- One sheet of a servo motor's rotor core, 120 long: four rows of 60 sheets.
- Each row is turned 5° on from the last, to smooth the running. One kind of sheet must serve all rows.
- Magnets: six arcs a row, 50° wide, inner radius 18.7, 3 thick. They are glued on and need 0.05 for glue, and the core must set their angle.
- Shaft: knurled seat, 25.02 across before knurling; peak 18 N m.
- The core is 0.05 wider in the bore when heated to 200 °C for pressing.
- Speed 4,000 rpm.
- Needed: 720,000 a year.

One punched sheet can make all four rows if the stacking jig can turn it. I punch four pairs of 2 mm holes on a 31 mm circle, each pair 65° from the last: one pole of 60° plus the 5° step. A row is threaded on its own pair, and its magnets move on by 5°. The holes leave at least 2 mm of steel on every side.

The sheet is 37.3 mm across, which gives the magnets their 0.05 mm of glue. Between two magnets 3.26 mm is free. Six noses, 3.1 mm wide and 1.2 mm high, fill it with 0.08 mm to spare a side. They set the angle without a gluing fixture.

The bore is 25 mm and may come out up to 0.065 over; the knurl on the shaft takes up the scatter. The steel is M400-50A, 0.5 mm, from a progressive die.

The model, in build123d:

```python
"""Rotor lamination. Each row of the core is stacked on its own pair of holes, which turns its noses on by one step."""

import math
from build123d import *

SHEET_T = 0.5
SLOTS = 18
POLES = 6
MAGNET_ROWS = 4
MAGNET_T = 3
MAGNET_ARC = 50
GLUE = 0.05
ROTOR_D, WRAP_T = 44, 0.3
NOSE_W, NOSE_H, NOSE_R = 3.1, 1.2, 0.25  # noses on the core's sheets locate the magnets, and are bonded to their flanks
PINS, PIN_HOLE_D, PIN_CIRCLE = 2, 2, 31  # the stacking jig's pins
CORE_SEAT_D = 25
CORE_OD = ROTOR_D - 2 * (WRAP_T + MAGNET_T + GLUE)
SLOT_ANGLE = 360 / SLOTS
ROW_TURN = 360 / POLES + SLOT_ANGLE / MAGNET_ROWS  # from one row of the core to the next: a pole and a step


def polar(r, angle, *z):
    return (r * math.cos(math.radians(angle)), r * math.sin(math.radians(angle)), *z)


PIN_HOLES_AT = [polar(PIN_CIRCLE / 2, 360 / PINS * pin - row * ROW_TURN) for row in range(MAGNET_ROWS) for pin in range(PINS)]
NOSE_ANGLE = (MAGNET_ARC + 360 / POLES) / 2

with BuildPart() as sheet:
    with BuildSketch():
        Circle(CORE_OD / 2)
        with PolarLocations(CORE_OD / 2, POLES, NOSE_ANGLE):
            RectangleRounded(2 * NOSE_H, NOSE_W, NOSE_R)
        Circle(CORE_SEAT_D / 2, mode=Mode.SUBTRACT)
        with Locations(*PIN_HOLES_AT):
            Circle(PIN_HOLE_D / 2, mode=Mode.SUBTRACT)
    extrude(amount=SHEET_T)

result = sheet.part
```
